- Swinging beam that carries the inner door of a vacuum airlock and holds it against pressure. Lengths are from the door's centre, heights from its seat.
- Pivot at +222 mm: a pressed-in bush, 22 mm outside and 30 long. Catch at -222: a fixed 15.95 mm pin, on which the beam drops from above.
- At both, the beam runs between a stud's face at 56 and a pin head at 86.5. The studs have a radius of 16.
- Centre: a spindle nut, M22 x 1.5, 30 long, from the outer side.
- The door's hardware rises to 34.
- A gas spring leads upward from a ball stud, M8 x 10, at +270 and 9 above the centreline. The ball's centre is at height 63.5, 13 mm from the stud's seat.
- Load: 11.3 kN outward at the centre.
- Lifted by hand 402 mm from the pivot, with under 30 N.
- Dry gas, 10 to 40 °C; 150 a year.

The beam must be strong at the nut and light to lift. I mill it from 7075-T6. Steel would add about 4.5 kg, or 4.5 x 9.81 x 0.21 / 0.40 = 23 N of the 30 allowed at the hand.

The ends are 40 x 30 mm, to run between stud and pin head with 0.5 mm of play. In the middle the moment is 11.3 kN x 444 / 4 = 1254 N m, and the 22 mm hole leaves 18 mm of width. At 30 mm deep that gives 465 MPa, close to yield. So the middle 400 mm is 20 mm deeper toward the door: 167 MPa, still 2.5 mm clear of the door's hardware and 6 mm clear of the studs.

The catch slot opens downward and is 18 mm wide. The beam comes down on an arc that shifts it 0.9 mm on the way in, and the slot has 1 mm a side.

The tail is cut back to a 10 mm leaf on its upper side, so the spring's ball lies within the beam's depth.

The model, in build123d:

```python
"""Inner bar: x runs from the door's centre toward the pivot, -y is up, and z runs outward from height 56.5 above the seat."""

from build123d import *

PIVOT = 222
PIN_D = 15.95
BAR_H, BAR_T, BAR_NOSE, BAR_TAIL = 40, 30, 244, 282
BELLY, BELLY_L = 20, 400  # deepens the inner bar, which takes 11 kN if the chamber alone is pumped
NOTCH_W = 18
BEARING_D = 22
LEAF_T, LEAF_CUT = 10, ((218, BAR_H / 2), (BAR_TAIL, -14))  # the tail is cut back for the gas spring
NUT_M = 22
SPRING_EYE = (270, 9)  # on the bar's tail
UP, DOWN = (Align.CENTER, Align.CENTER, Align.MIN), (Align.CENTER, Align.CENTER, Align.MAX)
CUT = Mode.SUBTRACT
hand = -1
belly = BELLY

(x0, y0), (x1, y1) = LEAF_CUT
with BuildPart() as bar:
    with BuildSketch():
        with Locations(((BAR_TAIL - BAR_NOSE) / 2, 0)):
            Rectangle(BAR_NOSE + BAR_TAIL, BAR_H)
        with Locations((-PIVOT, hand * (PIN_D - BAR_H) / 2)):
            SlotOverall(BAR_H, NOTCH_W, rotation=90, mode=CUT)  # drops over the catch pin
        with Locations((PIVOT, 0)):
            Circle(BEARING_D / 2, mode=CUT)
        with Locations((SPRING_EYE[0], hand * SPRING_EYE[1])):
            Circle(4, mode=CUT)  # M8
    extrude(amount=BAR_T)
    if belly:
        Box(BELLY_L, BAR_H, belly, align=DOWN)
    Hole(NUT_M / 2)
    with Locations((-PIVOT, -hand * BAR_H / 2, 0)):
        Box(NOTCH_W, BAR_H / 2, BAR_T, align=UP, mode=CUT)
    with BuildSketch():
        Polygon(*[(x0, hand * y0), (x1, hand * y1), (x1, hand * y0)][::hand], align=None)
    extrude(amount=BAR_T - LEAF_T, dir=(0, 0, 1), mode=CUT)

result = bar.part
```
